A bait hook rocks on top of a trap's mesh roof, and it needs an axle there.

The roof is punched sheet, 0.5 mm thick. The hook hangs through a diamond opening whose two side tips meet solid knots of metal. The knots' centres are 11 mm apart; each knot is 2.2 mm long between the neighbouring openings. The axle runs from knot to knot, with its axis 2.0 mm above the middle of the sheet. The hook's coil has a 2.0 mm bore, is about 3.3 mm long, and must rock freely.

A rat's jerk and the trigger together load the axle with up to 4 N, up or sideways. It is fitted after the hook is in place, with access from both sides of the roof, and must not turn loose. Make 3,000 a year, for outdoor use.

With two knots at the right distance, the axle can be tied straight to the mesh. It is a wire, 11 mm long between the knots, and each end curls 250° down and round its knot.

The curls have a centre-line radius of 2 mm, which sets the axis 2.0 mm above the middle of the sheet. Inside, that leaves a radius of 1.2 mm round a knot whose corners reach 1.13 mm, so the ties sit tight.

The wire is 1.6 mm thick and gives the hook's 2.0 mm bore 0.2 mm of play all round. The load is slight: 4 x 11 / 4 = 11 N·mm, or 27 MPa. So I choose soft S235, which curls round the knots without springing open.

It starts as a straight, zinc-plated piece, is pushed through the hook's coil, and is clinched round the knots.

The model, in OpenSCAD:

```openscad
// Hook pivot.

$fn = 96;

PITCH_X = 11;
FINE_D = 1.6;
TIE_R = 2;          // the pivot's end eyes, tight round a knot of the mesh
TIE_ANGLE = 250;

d = FINE_D;
eps = 0.01;

// An end eye, turning down from the end of the bar.
module eye() {
    translate([PITCH_X / 2, 0, -TIE_R])
        rotate([90, 0, 0])
            rotate(90 - TIE_ANGLE)
                rotate_extrude(angle = TIE_ANGLE)
                    translate([TIE_R, 0])
                        circle(d = d);
}

module wire() {
    union() {
        rotate([0, 90, 0])
            cylinder(d = d, h = PITCH_X + 2 * eps, center = true);
        eye();
        mirror([1, 0, 0]) eye();
    }
}

wire();
```
